We need a rail that carries the edge of a plastic floor cover on the base of a clinic machine. People step on that cover.

Datum: centre of the front post's top, x along the rail, z up.
- Two steel posts, 40 mm square, end at z = 0. They stand at x = 0 and x = 520.
- The cover's flat underside lies at z = 40.
- One M6 countersunk screw comes down through the cover at x = 505, y = 0, and must find a thread. Only the top can be reached.
- Free room runs from x = -100 to x = 600.

Load: 1500 N from one foot, anywhere between the posts. Indoors, on floors that are mopped. Each machine takes two, so 500 a year.

The rail bridges 520 mm and fills the 40 mm between posts and cover, so a 40 mm square hollow section fits without packing. I take S235, which welds straight to the posts.

With a 2 mm wall, a foot in mid span gives 1500 × 520 / 4 = 195 N m. Over a section modulus of about 3.4 cm³ that is some 57 MPa, well under the 235 MPa yield.

The piece is sawn square at 630 mm, which leaves 40 mm beyond the front post and 30 mm beyond the rear one to carry the cover. A 2 mm wall is too thin for a useful M6 thread, and its inside cannot be reached for a nut. The top wall therefore has one 9 mm hole for a blind rivet nut, close to the rear post where bending is small. Both ends stay open, so welding needs no vent hole.

The part in FreeCAD (millimetres):

```python
"""Taper rail, along x from its front end, with the origin on the tube's centre line.

The centre of the front post's top lies at x = 60, z = -20.
"""

import FreeCAD as App
import Part
from FreeCAD import Vector

TUBE_W, TUBE_WALL, DECK_RAIL_WALL, TUBE_R = 40, 2.5, 2, 5
TAPER_RAIL = (60, 690)
TAPER_SCREW = 625
RIVET_NUT = {6: (9, 12)}  # hole and length


def rounded_bar(width, height, length, radius):
    """Solid bar along x from 0, with its long edges rounded."""
    bar = Part.makeBox(length, width, height, Vector(0, -width / 2, -height / 2))
    long_edges = [e for e in bar.Edges if e.BoundBox.XLength > length / 2]
    return bar.makeFillet(radius, long_edges)


def box_tube(width, height, length, wall=TUBE_WALL, radius=TUBE_R):
    """Hollow section along x from 0."""
    outside = rounded_bar(width, height, length, radius)
    inside = rounded_bar(width - 2 * wall, height - 2 * wall, length, radius - wall)
    return outside.cut(inside)


top = [(TAPER_SCREW - TAPER_RAIL[0], 0)]
wall = DECK_RAIL_WALL

width, height, length = TUBE_W, TUBE_W, TAPER_RAIL[1] - TAPER_RAIL[0]
tube = box_tube(width, height, length, wall)
for x, y in top:
    hole = Part.makeCylinder(
        RIVET_NUT[6][0] / 2, 2 * TUBE_WALL, Vector(x, y, height / 2), Vector(0, 0, -1)
    )
    tube = tube.cut(hole)

result = tube
Part.show(result)
```
